- One of a pair of cheeks that anchor the rear pin of a lift actuator on a mower's side rail.
- Datum: the pin's axis, 10 mm in diameter, lying across the rail.
- The rail's flat top is 52 below the axis; the rail is 30 wide.
- The actuator's eye is 15 wide and has a radius of 9 below the pin. The cheeks stand 16 apart.
- The actuator's body begins 12 ahead of the pin and reaches 20 below it. It swings up to 7 degrees either way.
- A cross plate, 16 wide, will join the two cheeks at the rear.
- Load: 2,000 N along the rail, either way, when the actuator stalls; shared by the pair.
- Outdoors, in dust and rain.
- Each machine has two pairs: 1,200 cheeks a year.

The stalled actuator pulls at 2,000 N, 52 mm above the rail, so the pair's foot sees 104 N m. Two cheeks of 4 mm S235 with feet 35 mm long have 2 × 4 × 35² / 6 = 1,630 mm³, which gives 64 MPa before the cross plate helps.

The body starts only 12 mm ahead of the pin, so the cheek may reach no more than that. Its ear ends 10 mm ahead and is rounded. The foot stands from 13 to 48 mm behind the pin, which makes the outline an upside-down L with a 20 mm high arm. Beside the reamed hole 10 mm of metal remains, and the pull there is 25 MPa.

It is a flat laser-cut piece, the same for all four places. Welding would pull two finished holes out of line, so each pair is reamed together afterwards. A hole cut at the finished 10 mm would leave the reamer nothing to cut, so the laser cuts it at 9.5 mm. That leaves 0.25 mm all round, enough to true a hole that lies up to 0.25 mm off the pin's axis.

The model, in CadQuery:

```python
"""Bracket cheek. Its origin is on the actuator's rear pin."""

import cadquery as cq

PLATE = 4
RAIL_HEIGHT = 50
RAIL_Z = 330
RAIL_TOP = RAIL_Z + RAIL_HEIGHT / 2
PIN = 10
REAMING = 0.5  # left in the hole, which is reamed to the pin's size with its twin after welding
ACTUATOR_Z = 407
BRACKET_BACK, BRACKET_WIDTH, BRACKET_EAR = 48, 35, 10

foot, front = RAIL_TOP - ACTUATOR_Z, BRACKET_BACK - BRACKET_WIDTH
corners = [(BRACKET_BACK, foot), (BRACKET_BACK, BRACKET_EAR), (-BRACKET_EAR, BRACKET_EAR), (-BRACKET_EAR, -BRACKET_EAR), (front, -BRACKET_EAR), (front, foot)]
cheek = (
    cq.Workplane("XY")
    .polyline(corners)
    .close()
    .extrude(PLATE / 2, both=True)
    .edges("|Z")
    .edges("<X")
    .fillet(BRACKET_EAR - 1)
    .edges("|Z")
    .edges(cq.selectors.NearestToPointSelector((BRACKET_BACK, BRACKET_EAR, 0)))
    .fillet(4)
    .edges("|Z")
    .edges(cq.selectors.NearestToPointSelector((front, -BRACKET_EAR, 0)))
    .fillet(3)
    .faces(">Z")
    .workplane(origin=(0, 0, 0))
    .hole(PIN - REAMING)
)

result = cheek
```
